- Datum: the inner web of a robot's hand housing (z = 0) and the wrist axis. The hand turns ±335° about this spool, which stands still and holds the inner end of a flat band of leads.
- Fixed tube: 15 mm outside, 13 mm bore, ending at z = 6, with a notch 4 mm wide and deep in its end. The leads come up through it.
- Round the tube the web has a 20 mm hole, and a seal lies at z = -8.
- Turning cup: floor at z = 7 with a 24.1 mm hole; wall 23.8 mm in radius inside, ending at z = 23.1.
- A motor stands at z = 28. The spool goes in through a 56 mm hole.
- Band: 15.3 mm wide on edge, 1.3 thick, with at least 10 mm bending radius where it flexes. It must not climb out of the cup.
- Torque: 0.04 N m.
- Yearly need: 300.

Hub, spiral slit, key and flange in one small piece are easy to print and hard to cut, so the spool is PA12 from powder. The bore is then reamed and the whole tumbled smooth for the band.

The neck, 18.5 mm wide, goes down through the web's hole and ends 3 mm above the seal. Six millimetres of its bore are reamed to 14.9 mm, a press of 0.1 mm on the tube. The rest has 0.4 mm of play. A key 3.6 mm wide drops into the notch and stops the spool from turning.

Above the cup's floor a spiral wall, 1.2 mm thick, overlaps itself by 20° and leaves a slit of 1.3 mm for the band's end. The band lies on a radius of 10 mm or more outside it.

A flange 55 mm wide and 1.5 mm thick closes the cup 0.8 mm above its wall, and stays 2.6 mm clear of the motor. A cut 2 mm wide across the flange lets the band slide down into the slit.

CAD program (FreeCAD, mm):

```python
"""Lead spool. Its flange closes the cup; the band is slid down into the slit through a cut in the flange."""

import FreeCAD as App
import Part
from FreeCAD import Vector
import math

WRIST_SIDE = 140
LEAD = 0.5       # lead-in chamfer of seats and spigots, and the break of cut edges that a hand meets
Z = Vector(0, 0, 1)


def polar(r, angle):
    return r * math.cos(math.radians(angle)), r * math.sin(math.radians(angle))


WAVE_17_OUTPUT = 34
REDUCER_5_Y = 50
TUBE_D = 15
TUBE_BORE = 13
TUBE_END = 98
TUBE_NOTCH = 4                                   # width and depth of the notch that keys the lead spool
HAND_WEB = 8
HAND_HUB_Y = REDUCER_5_Y + WAVE_17_OUTPUT - WRIST_SIDE
CAP_BORE = 56
BAND_WIDTH = 15.3
BAND_THICK = 1.3
SPIRAL_WALL, SPIRAL_LAP, SPOOL_GAP, PRINT_PLAY = 1.2, 20, 0.8, 0.4        # the lap is in degrees
SPIRAL_STEP = SPIRAL_WALL + BAND_THICK
CUP_D = CAP_BORE - 1
CUP_FLOOR = 7
SPOOL_R, SPOOL_NECK, SPOOL_SOCKET, SPOOL_GRIP, SPOOL_FLANGE = 10, 18.5, 11, 0.1, 1.5      # the band flexes on no less than SPOOL_R
SPOOL_SPIRAL = SPOOL_R - SPIRAL_WALL / 2
SPOOL_HUB, SPOOL_SEAT = 2 * SPOOL_R + SPIRAL_STEP, TUBE_END - WRIST_SIDE - HAND_HUB_Y - HAND_WEB
BAND_LOW = CUP_FLOOR + SPOOL_GAP
BAND_HIGH = BAND_LOW + BAND_WIDTH
SPOOL_FIT_D, SPOOL_FIT_DEPTH = TUBE_D - SPOOL_GRIP, 6


def spiral_wall(r, start, end):
    """One turn, anticlockwise and outward; its slit lies on the radius r, and opens outward at +x."""
    half, side, lap = SPIRAL_STEP / 2, SPIRAL_WALL / 2, SPIRAL_LAP
    middle = [((0, 0), r - half, -lap, 0), ((-half, 0), r, 0, 180), ((0, 0), r + half, 180, 360)]        # arcs as centre, radius, first and last angle
    faces = [(centre, radius + out, first, last) for centre, radius, first, last in middle for out in (-side, side)]
    tips = [(polar(r - half, -lap), side, 180 - lap, 360 - lap), ((r + half, 0), side, 0, 180)]
    edges = []
    for centre, radius, first, last in faces + tips:
        points = [Vector(*centre, start) + Vector(*polar(radius, angle), 0) for angle in (first, (first + last) / 2, last)]
        edges.append(Part.Arc(*points).toShape())
    return Part.Face(Part.Wire(Part.sortEdges(edges)[0])).extrude(Z * (end - start))


low, fit_r, top = SPOOL_SEAT - SPOOL_SOCKET, SPOOL_FIT_D / 2, BAND_HIGH + SPOOL_GAP + SPOOL_FLANGE
free_r, mouth_r = (TUBE_D + PRINT_PLAY) / 2, SPOOL_HUB / 2 - SPIRAL_WALL
bore_r, neck_r, hub_r, rounding = TUBE_BORE / 2, SPOOL_NECK / 2, SPOOL_HUB / 2, 1

# hub, as (radius, height)
points = [Vector(0, r, z) for r, z in [
    (bore_r, BAND_LOW - rounding), (bore_r, SPOOL_SEAT), (free_r, SPOOL_SEAT),
    (free_r, low + SPOOL_FIT_DEPTH), (fit_r, low + SPOOL_FIT_DEPTH),
    (fit_r, low + LEAD), (fit_r + LEAD, low), (neck_r - LEAD, low), (neck_r, low + LEAD),
    (neck_r, SPOOL_SEAT - 2), (hub_r, SPOOL_SEAT), (hub_r, BAND_LOW), (bore_r + rounding, BAND_LOW)]]
u, v = polar(rounding, 135)
arc = Part.Arc(points[-1], Vector(0, bore_r + rounding + u, BAND_LOW - rounding + v), points[0]).toShape()
profile = Part.Wire(Part.makePolygon(points).Edges + [arc])
hub = Part.Face(profile).revolve(Vector(0, 0, 0), Z, 360)

# key
key_width = TUBE_NOTCH - PRINT_PLAY
key = Part.makeBox(2, key_width, TUBE_NOTCH - LEAD, Vector(bore_r, -key_width / 2, SPOOL_SEAT - TUBE_NOTCH + LEAD))

# flange, with the cut that lets the band in
base = Vector(0, 0, top - SPOOL_FLANGE)
flange = Part.makeCylinder(CUP_D / 2, SPOOL_FLANGE, base).cut(Part.makeCylinder(mouth_r, SPOOL_FLANGE, base))
flange = flange.cut(Part.makeBox(2, CUP_D, SPOOL_FLANGE, base + Vector(mouth_r - 2, 0, 0)))

spiral = spiral_wall(SPOOL_SPIRAL, BAND_LOW, top)

result = hub.fuse([key, flange, spiral]).removeSplitter()
Part.show(result)
```
